A camera pod of well under 1 kg stands above a guard robot's column, and this part holds it up and leads its cables down. Heights count from the plate it stands on: a socket of 30.1 mm bore grips it up to 30 mm with two M4 set screws at 23 mm, and the pod has a 30.35 mm bore from 338 to 354 mm, with one M3 screw coming in from behind at 347 mm. A USB cable of 3.2 mm and two thin wires pass inside, through a 25 mm hole in the plate. Someone may grab the pod and pull sideways with 200 N, 390 mm above the socket's mouth, without bending anything for good. The yearly number is 40.

Both neighbours want a round 30 mm post with a way through it, so a length of drawn tube is enough. What remains open is wall and material.

I take 6063-T6 with a 4 mm wall, sawn to 354 mm so that it fills the whole length of the pod's bore. A 200 N pull gives 200 × 390 = 78,000 N mm at the socket's mouth, and over a section modulus of 1,884 mm³ that is 41 MPa. The alloy stands several times that. The top moves about 2 mm under the pull and comes back.

The wall also has to hold a thread. An M3 hole tapped straight through 4 mm, 7 mm below the top, has eight turns, so the pod needs no nut inside the tube. The set screws press on the same solid wall.

The 22 mm bore leaves the cables plenty of room. Powder coating finishes the outside, with the thread masked, and the lowest 30 mm too, as the socket leaves only 0.1 mm.

CAD program (build123d, mm):

```python
"""Mast."""

import math
from collections import namedtuple
from build123d import *

COLUMN_TOP = 1270
PLATE = 10
MAST_D = 30
MAST_WALL = 4
MAST_TOP = 1634
MAST_FOOT = COLUMN_TOP + PLATE
POD_SCREW_Z = 1627
METRIC = {2: (0.4, 2.4, 3.8, 1.5), 2.5: (0.45, 2.9, 4.5, 2), 3: (0.5, 3.4, 5.5, 2.5), 4: (0.7, 4.5, 7, 3), 5: (0.8, 5.5, 8.5, 4), 6: (1, 6.6, 10, 5), 8: (1.25, 9, 13, 6)}
CUT = Mode.SUBTRACT


def point(axis, along, u, v):
    """The point at `along` on an axis; u, v are the other two coordinates in the order x, y, z."""
    return Vector({"x": (along, u, v), "y": (u, along, v), "z": (u, v, along)}[axis])


def polar(r, angle):
    return r * math.cos(math.radians(angle)), r * math.sin(math.radians(angle))


def rod(d, axis, a, b, spots=((0, 0),), mode=Mode.ADD):
    with Locations(*[Plane(point(axis, (a + b) / 2, *s), z_dir=point(axis, 1, 0, 0)) for s in spots]):
        Cylinder(d / 2, abs(b - a), mode=mode)


def bore(d, axis, a, b, spots=((0, 0),)):
    rod(d, axis, a, b, spots, CUT)


Drilling = namedtuple("Drilling", "at along d depth tap thread sink ream blind", defaults=(0, 0, 0, False, False))


def tapped_round(m, r, z, angles, thread, blind=True):
    pitch = METRIC[m][0]
    return [Drilling(Vector(*polar(r, a), z), Vector(*polar(-1, a)), m - pitch, thread + 3 * pitch * blind, m, thread, blind=blind) for a in angles]


def drill(holes):
    tools = []
    for h in holes:
        mouth = Plane(h.at, z_dir=h.along)
        if h.depth > h.thread:
            tools.append(Solid.make_cylinder(h.d / 2, h.depth, mouth))
        if h.tap:
            tools.append(Solid.make_cylinder(h.tap / 2, h.thread, mouth))
        if h.blind and not (h.tap or h.ream):
            tools.append(Solid.make_cone(h.d / 2, 0, 0.3 * h.d, mouth.offset(h.depth)))
        if h.sink:
            tools.append(Solid.make_cone(h.sink / 2, h.d / 2, (h.sink - h.d) / 2, mouth))
    add(tools, mode=CUT)


MAST_HOLES = tapped_round(3, MAST_D / 2, POD_SCREW_Z - MAST_FOOT, (90,), MAST_WALL + 0.5, blind=False)

with BuildPart() as mast:
    rod(MAST_D, "z", 0, MAST_TOP - MAST_FOOT)
    bore(MAST_D - 2 * MAST_WALL, "z", 0, MAST_TOP - MAST_FOOT)
    drill(MAST_HOLES)

result = mast.part
```
